Grinding dust must stay out of a positioner's electrical cabinet. An upstand round the door opening should press into the door's foam gasket. Two pieces make up one upstand, so we need 240 a year.

Datum is the front face of the cabinet's lips, which are 1.5 mm sheet steel.

- Opening: 539 wide, 584 high. The upstand fits inside it and is joined to the lips.
- Gasket: its free face is 16.5 mm in front when the door is shut, and it should be squeezed by 2 mm. Its 14 mm width runs from 6 mm outside the opening's edge to 8 mm inside.
- The cabinet is coated after joining.

The only load is the gasket's pressure and the odd knock from a tool. The edge must be continuous at the corners, since a gap there lets dust in.

A single strip round the opening would need three or four folds and close on itself round the bending tool. Two L-shaped halves need one bend each, and they are identical: the second is turned half round.

Each half is DC01 sheet, 1.5 mm like the lips, which suits welding and coating them together. It is 20 mm wide. From the lips' inner face, 1.5 mm behind the datum, it reaches 18.5 mm forward, and that is the 2 mm squeeze.

The long leg is 583.7 mm, a 0.3 mm gap short of the opening's height. The other is 537.2 mm, because it butts against the inside of the neighbouring half and loses one sheet thickness too. The butts are welded, so the edge is continuous.

The upstand's two bent corners are rounded to 3 mm outside and the opening's corners are square. Left open, the gap of 1.2 mm between upstand and lips would let dust past the gasket, so both corners are filled with weld. Along the legs the upstand is stitch welded to the lips, as a full bead would warp such thin sheet. Paintable sealant then closes the seam between the stitches, before the cabinet is coated.

Standing just inside the opening, the edge meets the gasket 6 to 7.5 mm from its outer side, near the middle.

The part in FreeCAD (millimetres):

```python
"""Door collar."""

import math

import FreeCAD as App
import Part
from FreeCAD import Vector

CABINET_W = 575
CABINET_H = 620
SHEET_T = 1.5
BEND_R = 1.5
LIP_W = 18
CORNER_GAP = 0.3
DOOR_D, DOOR_GAP = 20, 4
OPENING_W, OPENING_H = CABINET_W - 2 * LIP_W, CABINET_H - 2 * LIP_W
GASKET_T = 6
GASKET_SQUEEZE = 2
COLLAR_H = DOOR_GAP + DOOR_D - GASKET_T + GASKET_SQUEEZE


def bent_strip(corners, bends, thickness, radius=BEND_R):
    """The side view of a bent strip, in the xz plane; bends lists its inside and outside corners in pairs."""
    points = [Vector(x, 0, z) for x, z in corners]
    radii = {}
    for inside, outside in bends:
        radii[inside] = radius
        radii[outside] = radius + thickness

    starts, ends, arcs = list(points), list(points), {}
    for i, r in radii.items():
        corner = points[i]
        back = (points[i - 1] - corner).normalize()
        ahead = (points[(i + 1) % len(points)] - corner).normalize()
        half = back.getAngle(ahead) / 2
        setback = r / math.tan(half)
        middle = corner + (back + ahead).normalize() * (r / math.sin(half) - r)
        starts[i] = corner + back * setback
        ends[i] = corner + ahead * setback
        arcs[i] = Part.Arc(starts[i], middle, ends[i]).toShape()

    edges = []
    for i in range(len(points)):
        if i in arcs:
            edges.append(arcs[i])
        edges.append(Part.LineSegment(ends[i], starts[(i + 1) % len(points)]).toShape())
    return Part.Face(Part.Wire(edges))


COLLAR_LEGS = (OPENING_W - SHEET_T - CORNER_GAP, OPENING_H - CORNER_GAP)


def make_door_collar():
    """Half of the upstand round the cabinet's opening, whose edge presses into the gasket.

    The origin is the bend's outer corner, halfway across the strip; the lips' front face lies at y = 8.5, and the gasket toward -y.
    Weld fills the gap between the round bend and the opening's square corner.
    """
    (wide, high), t = COLLAR_LEGS, SHEET_T
    side = bent_strip([(-wide, 0), (0, 0), (0, high), (-t, high), (-t, t), (-wide, t)], [(4, 1)], t)
    return side.translated(Vector(0, -COLLAR_H / 2, 0)).extrude(Vector(0, COLLAR_H, 0))


result = make_door_collar()
Part.show(result)
```
